The camera on our multirotor hangs from a flat bar under two 12 mm laminate rails, tubes with a 1 mm wall, and the crew slides it fore and aft to balance the aircraft. I need the clamp that joins bar and rail; there are four of them, 50 mm apart on each rail.

The bar is 6 mm thick and its top lies 9 mm below the rail's axis. It has two 3.4 mm holes for each clamp, 9.5 mm to either side of the rail. Screws come from below, the only side a key can reach.

Slackening one screw at each clamp should free the slide while the bar stays attached. Tightened, the clamp must hold without marking the rail. Payload is 3.5 kg, and a hard landing triples it: about 26 N a clamp. Build quantity: 400 a year.

Sliding and holding are given to different screws. The block has a 12.05 mm bore and a 2 mm slit on one side only. The screw across the slit passes freely through the lower jaw and threads into the upper one, so it pinches the rail. On the closed side, a second screw goes into a blind thread 7 mm deep and keeps the bar attached while the first is slack.

The load is small, so the screws set the size: 26 mm wide to take both, 18 mm high to bring the bar 9 mm under the rail, and 10 mm along the rail. That leaves 1.8 mm of metal between screw hole and bore. The 0.05 mm of play lets it slide by hand without rattling, and the bore's mouths are bevelled so they don't scrape the laminate.

It is milled from 6061 and anodised. Both screws enter from below.

Tighten the pinch screw to 0.3 N m, no more. That draws about 500 N. Some 200 N may go into closing the jaws over the play; the other 300 N, pressing on two sides with a friction of 0.2, hold 120 N against the 26 N needed, even without the jaw's leverage. The usual 1 N m for an M3 draws 1.7 kN, which the jaw doubles on the rail: 28 MPa on the bore, and about 170 MPa in the tube's 1 mm wall, roughly what such laminate bears before it crushes. At 0.3 N m the wall sees 50 MPa at most.

The model, in CadQuery:

```python
"""Rail clamp. A slit collar: the screw at +y pinches it, and both screws carry the gimbal bar."""

import cadquery as cq

M3, M3_CORE, M3_CLEAR = 3, 2.5, 3.4
LEAD_IN = 0.5
SKID_D = 12
SLIT_W = 2
SLIDER = (10, 26, 18)
SLIDER_SCREW = 9.5
SLIDER_PLAY = 0.05
SLIDER_THREAD = 7


def tube_bore(d, length):
    """A through bore with a lead-in at both mouths."""
    half, r = length / 2, d / 2
    return (
        cq.Workplane("XY")
        .polyline([(-half, 0), (half, 0), (half, r + LEAD_IN), (half - LEAD_IN, r), (LEAD_IN - half, r), (-half, r + LEAD_IN)])
        .close()
        .revolve(360, (0, 0, 0), (1, 0, 0))
    )


def tapped_hole(thread, drilled):
    """A blind M3 hole from the origin toward -z, with the tap drill's point."""
    return (
        cq.Workplane("XZ")
        .polyline([(0, 0), (0, -drilled - 0.3 * M3_CORE), (M3_CORE / 2, -drilled), (M3_CORE / 2, -thread), (M3 / 2, -thread), (M3 / 2, 0)])
        .close()
        .revolve(360, (0, 0, 0), (0, 1, 0))
    )


slit = cq.Workplane("XY").box(SLIDER[0], SLIDER[1], SLIT_W, centered=(True, False, True))
screw = cq.Workplane("XY", origin=(0, SLIDER_SCREW, 0))

clamp = (
    cq.Workplane("XY")
    .box(*SLIDER)
    .edges("|X")
    .fillet(1)
    .cut(slit)
    .cut(tube_bore(SKID_D + SLIDER_PLAY, SLIDER[0]))
    .cut(screw.circle(M3_CLEAR / 2).extrude(-SLIDER[2]))
    .cut(screw.circle(M3 / 2).extrude(SLIDER[2]))
    .cut(
        tapped_hole(SLIDER_THREAD, SLIDER_THREAD + 2)
        .rotate((0, 0, 0), (1, 0, 0), 180)
        .translate((0, -SLIDER_SCREW, -SLIDER[2] / 2))
    )
)

result = clamp
```
